A drone's slide-in battery pack needs a permanent cover for its ABS tray. Measure from the middle of the pack's nose at the tray's rim. The tray is 31 wide and 76.8 long with 1.1 mm walls, and the pack slides nose first under rails 1.25 above the rim. Two contact pads, 4.8 x 8, lie level with the rim at x = ±3.6, centred 5.9 back; sprung contacts 4 wide reach them over the nose as the pack goes in. Spare packs travel with keys and coins, which must not bridge the pads. The cell ends 73 back, lies from 0.8 to 10.8 below the rim, and must not shift rearward. Beneath it a latch tongue hinges up from the tray's floor; its end, 74.7 back, may rise no higher than 10.9 below the rim. We make 200,000 packs a year with the aircraft.

The pack is never opened, so the lid is moulded in ABS like the tray and welded on ultrasonically. A flat underside would melt slowly and unevenly over the whole 1.1 mm rim, so the lid carries an energy director: a pointed ridge 0.3 mm high and 0.6 mm wide, which runs along the middle of the tray's rim, breaks off at the windows, and melts away as the lid is pressed down on the tray. The lid is 1.1 mm thick, which leaves 0.15 mm under the rails. The ridge is 0.096 mm² in section; if all of it stays as a film on the 1.1 mm rim, it lifts the lid by 0.09 mm, and 0.06 mm is left. The lid's front edge is bevelled at 30° to find its way beneath them.

Each pad has its own window, 5.2 mm wide and open toward the nose so that the spring contact can slide in. A 2 mm rib stays between the windows, and the pads lie a full lid thickness deep, which keeps a flat coin off them. The lid alone does not keep keys off: one with a notch more than 2 mm wide and 1.1 mm deep can straddle the rib and short the pads. A push-on cap for every pack is therefore asked of the tray's designer: soft polyethylene, closed in front, 30.4 x 15 mm inside so that it grips the sides of the 31 mm wide pack even when moulded 0.3 mm too wide, and at least 12 mm deep, which covers the 10.2 mm long windows. It needs a groove for the key rib that stands 1.2 mm out under the tray's nose. The cap is not drawn yet, here or with the tray. It must be worn whenever the pack travels outside the aircraft; without it, such a key can still short the pads.

One rib does two jobs. It hangs 10.9 mm down, 0.2 mm behind the cell, so it stops the cell from moving back, and its lower edge stops the latch before it reaches the cell. Low lips along both sides fit 0.1 mm inside the tray's walls and locate the lid sideways for welding; lengthways the welding fixture must hold it flush with the tray. Six 2 mm holes vent the pack.

The part in CadQuery (millimetres):

```python
"""Battery lid. The middle of the pack's nose at the tray's rim is at (0, -13, 27.5); y runs back from the nose, and z up."""

import math
import cadquery as cq

LEAST_DRAFT = 0.6
TAIL_Y = 59
RAIL_Z = 13.5
LEAD_IN = 30  # degrees, wherever the battery meets an edge
CONTACT_X = 3.6
CONTACT_W = 4
PACK_X, PACK_Y, PACK_Z, PACK_WALL = 15.5, (-13, 63.8), (RAIL_Z + 0.1, 28.6), 1.1
PACK_TOP = PACK_Z[1] - PACK_WALL
PACK_NOSE = (1, 0.6)
CELL = (25, 50, 10)
CELL_Y = 10
BUMPER = (22, 1, 7)
CHARGER = (28, 18)
CHARGER_Y = -2.7
CONTACT_PAD = (CONTACT_W + 0.8, 8)
LATCH_Y = (41, 61.7)
LATCH_T = (1.9, 1.2)
LATCH_LIFT = 5
RIDGE_W, RIDGE_H, RIDGE_CREST = 0.6, 0.3, 0.04  # the energy director: width, height, and the flat of its crest


def ramp(height):
    """The length of a lead-in of that height."""
    return height / math.tan(math.radians(LEAD_IN))


def across(half):
    """A whole outline from its +x half."""
    return half + [(-x, y, r) for x, y, r in reversed(half)]


def block(x0, x1, y0, y1, z0, z1):
    return cq.Workplane("XY", origin=(x0, y0, z0)).box(x1 - x0, y1 - y0, z1 - z0, centered=False)


def rounded(points, z):
    """The closed wire of a polygon (x, y, corner radius) at height z."""
    wire = cq.Wire.makePolygon([cq.Vector(x, y, z) for x, y, r in points], close=True)
    for x, y, r in points:
        corner = [v for v in wire.Vertices() if (v.Center() - cq.Vector(x, y, z)).Length < 1e-4]
        wire = wire.fillet2D(r, corner)
    return wire


PACK_PLAN = across([(PACK_X - PACK_NOSE[0], PACK_Y[0], 1.5), (PACK_X, PACK_Y[0] + ramp(PACK_NOSE[0]), 1.5), (PACK_X, PACK_Y[1] - 2.5, 2), (PACK_X - 5, PACK_Y[1], 4)])
BULKHEAD_Y, CONTACT_PAD_Y = CELL_Y - BUMPER[1], CHARGER_Y - CHARGER[1] / 2 + 0.6 + CONTACT_PAD[1] / 2
RIM = rounded(PACK_PLAN, PACK_TOP)


def plan(grow=0):
    """The pack's outline at the tray's rim, moved out by grow, ready to extrude."""
    wires = RIM.offset2D(grow) if grow else [RIM]
    return cq.Workplane("XY").newObject(wires).toPending()


def nose_ramp():
    """What the lead-in takes off the pack's upper front edge."""
    y, z = PACK_Y[0], PACK_Z[1]
    return (
        cq.Workplane("YZ")
        .polyline([(y - ramp(1), z - PACK_NOSE[1] - 1), (y + ramp(PACK_NOSE[1] + 1), z + 1), (y - ramp(1), z + 1)])
        .close()
        .extrude(70, both=True)
    )


def contact_windows():
    """One for each pad; the rib between them keeps a coin from touching both, but not a notched key: that takes a cap, which is not drawn yet."""
    half = CONTACT_PAD[0] / 2 + 0.2
    return (
        block(CONTACT_X - half, CONTACT_X + half, PACK_Y[0] - 1, CONTACT_PAD_Y + CONTACT_PAD[1] / 2 + 0.3, PACK_TOP - 3, PACK_Z[1] + 1)
        .edges("|Z")
        .fillet(0.6)
        .mirror("YZ", union=True)
    )


lip, stop = PACK_X - PACK_WALL - 0.1, PACK_Z[0] + LATCH_T[1] + (LATCH_Y[1] - LATCH_Y[0]) * math.sin(math.radians(LATCH_LIFT))

# The energy director, along the middle of the tray's rim; none between the windows, where the rim is open for the USB socket
flank = math.degrees(math.atan((RIDGE_W - RIDGE_CREST) / 2 / RIDGE_H))
inside = plan(-(RIDGE_CREST + PACK_WALL) / 2).extrude(RIDGE_H, taper=flank).translate((0, 0, -RIDGE_H))
ridge = (
    plan((RIDGE_W - PACK_WALL) / 2)
    .extrude(-RIDGE_H, taper=flank)
    .cut(inside)
    .cut(block(-CONTACT_X, CONTACT_X, PACK_Y[0], PACK_Y[0] + 2, PACK_TOP - 1, PACK_TOP + 1))
)

# The plate, and the lips that locate it
plate = plan().extrude(PACK_WALL).faces(">Z").edges().chamfer(0.2)
lips = block(lip - PACK_WALL, lip, BULKHEAD_Y, TAIL_Y, PACK_TOP - 1, PACK_TOP).mirror("YZ", union=True)

# stops the cell from behind, and the latch short of the cell
rib_y = (CELL_Y + CELL[1] + 0.2, LATCH_Y[1] - 0.2)
rib = (
    cq.Workplane("XY", origin=(0, sum(rib_y) / 2, PACK_TOP))
    .rect(16, rib_y[1] - rib_y[0])
    .extrude(stop - PACK_TOP, taper=LEAST_DRAFT)
)

vents = cq.Workplane("XY", origin=(0, 16, PACK_TOP)).rarray(7, 9, 3, 2).circle(1).extrude(PACK_WALL)

result = (
    plate.union(ridge)
    .union(lips)
    .union(rib)
    .cut(contact_windows())
    .cut(nose_ramp())
    .cut(vents)
)
```
